On an actuator's lead screw, this part passes up to 3.3 Nm from the last gear to the screw and 900 N of thrust into a ball bearing at the rated load, and about 5 Nm and 1,780 N if the rod jams, before the motor's current is cut off at 4.2 A. The screw's journal is 7.9 mm across with two flats 6.4 mm apart; the bearing, 12 mm in bore and 10 mm wide, lies behind our datum, its front face, with an inner ring 18.4 mm across, and a second bushing fills the rear 4.5 mm of its bore. The gear, 6 mm wide, starts 3.6 mm ahead of the datum and has a 13 mm bore with six slots, 4.3 mm wide and 15.8 mm across; a sleeve presses on this part 9.6 mm ahead of the datum, and we need 50,000 a year.

Flats, splines and a bearing seat in one small piece suit pressing in sintered steel, since neither the flats nor the splines then need cutting.

The bore is 8 mm with flats 6.5 mm apart, 0.1 mm looser than the journal, and drives it over the whole 14.1 mm length. Six splines, 4.2 mm wide and 15.6 mm across, carry the gear. Their 12.94 mm core centres it, 0.06 mm under its bore.

An 18 mm collar, 3.6 mm thick, puts the gear at its place and takes the thrust. It stays within the 18.4 mm inner ring, so it can't touch the fixed outer one.

The seat reaches 4.5 mm into the bearing. With the second bushing that makes 9 mm of the 10, so the two collars clamp the ring before the bushings meet. Only this seat is ground, to 12 mm.

The part in build123d (millimetres):

```python
"""Gear bushing."""

import math
from build123d import *

OVERTRAVEL = 2  # from where a limit switch trips to the hard stop
EDGE = 0.4
NUT_Z = 53
THREAD_Z = NUT_Z - OVERTRAVEL
JOURNAL_D = 8
JOURNAL_FLATS = 6.5
BEARING_BORE = 12
BEARING_W = 10
BEARING_Z = 25
CLIP_Z = BEARING_Z + BEARING_W
PLATE_Z = 38
ABUTMENT_D = 18
SEAT_L = 4.5
SPLINES, SPLINE_ROOT, SPLINE_D, SPLINE_W, SPLINE_PLAY = 6, 13, 15.6, 4.2, 0.06
FACE_W = 6
GEAR_Z = PLATE_Z + 0.6
SLEEVE_Z = GEAR_Z + FACE_W
ON_BASE = (Align.CENTER, Align.CENTER, Align.MIN)
HANGING = (Align.CENTER, Align.CENTER, Align.MAX)


def journal_outline(play=0.0):
    """The bore for the screw's journal, with two driving flats."""
    with BuildSketch() as flat:
        Circle((JOURNAL_D - play) / 2)
        Rectangle(JOURNAL_D + 1, JOURNAL_FLATS - play, mode=Mode.INTERSECT)
    return flat.sketch


def spline_outline(root, play=0.0, tip=SPLINE_D):
    with BuildSketch() as flat:
        with PolarLocations(0, SPLINES // 2, angular_range=180):
            Rectangle(tip + 2, SPLINE_W + play)
        Circle(tip / 2 + play, mode=Mode.INTERSECT)
        fillet([v for v in flat.vertices() if math.hypot(v.X, v.Y) > root / 2 and abs(v.Y) > 0.01], EDGE)
        Circle(root / 2)
    return flat.sketch


stock = 0.0

with BuildPart() as bushing:
    Cylinder(BEARING_BORE / 2 + stock, SEAT_L, align=HANGING)
    chamfer(bushing.edges().sort_by(Axis.Z)[0], EDGE)
    Cylinder(ABUTMENT_D / 2, GEAR_Z - CLIP_Z, align=ON_BASE)
    extrude(spline_outline(SPLINE_ROOT - SPLINE_PLAY), SLEEVE_Z - CLIP_Z)
    extrude(journal_outline(), THREAD_Z, both=True, mode=Mode.SUBTRACT)

result = bushing.part
```
